Two 42 mm gearmotors lie side by side in a pipe crawler's dry body; this part holds them to the floor and supports the bearings of their bevel pinions. Measured from the gearbox faces and midway between the shafts, the shafts are 21.5 mm to each side, each face has a 25 mm pilot and four M4 threads on a 35 mm circle, and each pinion's bearing (26 mm outside, 5 wide) ends 13.5 mm ahead. The floor offers a rib 25 mm below the shafts, with M4 threads 40.5 mm to each side and 8 ahead, and a pad 34 mm wide and 2 high, its corners rounded to 4 mm, that begins 4 mm ahead, with M5 threads 19 and 29 ahead. Spur gears run 46 mm to each side, and the bevel gears leave 60 mm between them. At peak, each pinion pushes 640 N up or down, 19 mm ahead. We need 120 a year.

The pinions must stay in mesh while both push the same way with 1,280 N in all, so stiffness and true bores decide. I mill it from one block of 6061-T6: motor pilots and bearing seats then share their centres.

The upright plate is 13.5 mm thick, 88 wide and 44 high. It ends 2 mm short of the spur gears. The bearings are pressed into 25.98 mm seats in its front. The motors' screw heads sink 4.5 mm, to leave the front free for the pinions.

A foot 52 mm wide runs 35 mm ahead, between the bevel gears. This puts the tooth force between the rear pair of screws and the front one, instead of beyond them all. A slot 34.1 mm wide guides the bracket along the pad and stops on the pad's end, which sets the mesh. The two M4 screws pass through the plate's full height and tie its ends to the rib.

The part in CadQuery (millimetres):

```python
"""Motor bracket. Origin on the gearboxes' faces, between their shafts. Each pinion has a bearing of its own in it, and both its ends are screwed to the tub's rib."""

import math
import cadquery as cq

SIDES = (-1, 1)  # right, left
CLEARANCE = {2: 2.4, 2.5: 2.9, 3: 3.4, 4: 4.5, 5: 5.5, 6: 6.6, 8: 9}  # ISO 273 medium
CAP_HEAD = {2: 3.8, 2.5: 4.5, 3: 5.5, 4: 7, 5: 8.5, 6: 10}  # ISO 4762
BEARINGS = {"6002": (15, 32, 9), "6802": (15, 24, 5), "6803": (17, 26, 5), "6804": (20, 32, 7), "6900": (10, 22, 6), "6904": (20, 37, 9), "7000": (10, 26, 8)}  # ISO 15
SLIP = 0.05  # play on each side of the pad in its slot
SEATS = {number: outside - 0.02 for number, (_, outside, _) in BEARINGS.items()}  # N7 bores that the bearings (C3 clearance) are pressed into
MOTOR_X = 21.5
MOTOR_Y = -117
MOTOR_PILOT_D = 25
MOTOR_PCD = 35
BRACKET_T, BRACKET_W, BRACKET_TOP, FOOT_W, FOOT_FRONT, FOOT_TOP = 13.5, 88, 19, 52, -152, -18
MOTOR_SCREW_SEAT = 9
PAD_W, PAD_REAR, PAD_TOP, FOOT_SCREW_Y = 34, -121, -23, (-146, -136)
RIB_TOP = -25
RIB_SCREWS = [(side * 40.5, -125) for side in SIDES]


def ring_of(pcd, count, start=0):
    return [(pcd / 2 * math.cos(math.radians(start + 360 * k / count)), pcd / 2 * math.sin(math.radians(start + 360 * k / count))) for k in range(count)]


foot_front, pad_rear = FOOT_FRONT - MOTOR_Y, PAD_REAR - MOTOR_Y
front = cq.Workplane("XZ", origin=(0, -BRACKET_T, 0))
shafts = [(side * MOTOR_X, 0) for side in SIDES]

bracket = (
    cq.Workplane("XZ")
    .center(0, (RIB_TOP + BRACKET_TOP) / 2)
    .rect(BRACKET_W, BRACKET_TOP - RIB_TOP)
    .extrude(BRACKET_T)
)
foot = (
    cq.Workplane("XZ")
    .center(0, (RIB_TOP + FOOT_TOP) / 2)
    .rect(FOOT_W, FOOT_TOP - RIB_TOP)
    .extrude(-foot_front)
)
# slides ahead on the tub's pad, up to this end
slot = (
    cq.Workplane("XY", origin=(0, (foot_front - 10 + pad_rear) / 2, RIB_TOP))
    .rect(PAD_W + 2 * SLIP, pad_rear - foot_front + 10)
    .extrude(PAD_TOP - RIB_TOP)
    .edges("|Z")
    .fillet(3.5)
)
bracket = bracket.union(foot).cut(slot)

# Bores with a lead-in.
bracket = (
    bracket.copyWorkplane(front)
    .pushPoints(shafts)
    .hole(MOTOR_PILOT_D, BRACKET_T)
    .faces(">Y")
    .edges("%CIRCLE")
    .chamfer(0.4)
)
bracket = (
    bracket.copyWorkplane(front)
    .pushPoints(shafts)
    .hole(SEATS["6803"], BEARINGS["6803"][2])
    .edges(cq.selectors.RadiusNthSelector(-1))
    .edges("<Y")
    .chamfer(0.3)
)

bracket = (
    bracket.copyWorkplane(cq.Workplane("XY", origin=(0, 0, FOOT_TOP)))
    .pushPoints([(0, y - MOTOR_Y) for y in FOOT_SCREW_Y])
    .hole(CLEARANCE[5], FOOT_TOP - PAD_TOP)
    .copyWorkplane(cq.Workplane("XY", origin=(0, 0, BRACKET_TOP)))
    .pushPoints([(x, y - MOTOR_Y) for x, y in RIB_SCREWS])
    .hole(CLEARANCE[4], BRACKET_TOP - RIB_TOP)
    .copyWorkplane(front)
    .pushPoints([(side * MOTOR_X + u, v) for side in SIDES for u, v in ring_of(MOTOR_PCD, 4, 45)])
    .cboreHole(CLEARANCE[4], CAP_HEAD[4] + 0.3, BRACKET_T - MOTOR_SCREW_SEAT, BRACKET_T)
)

result = bracket
```
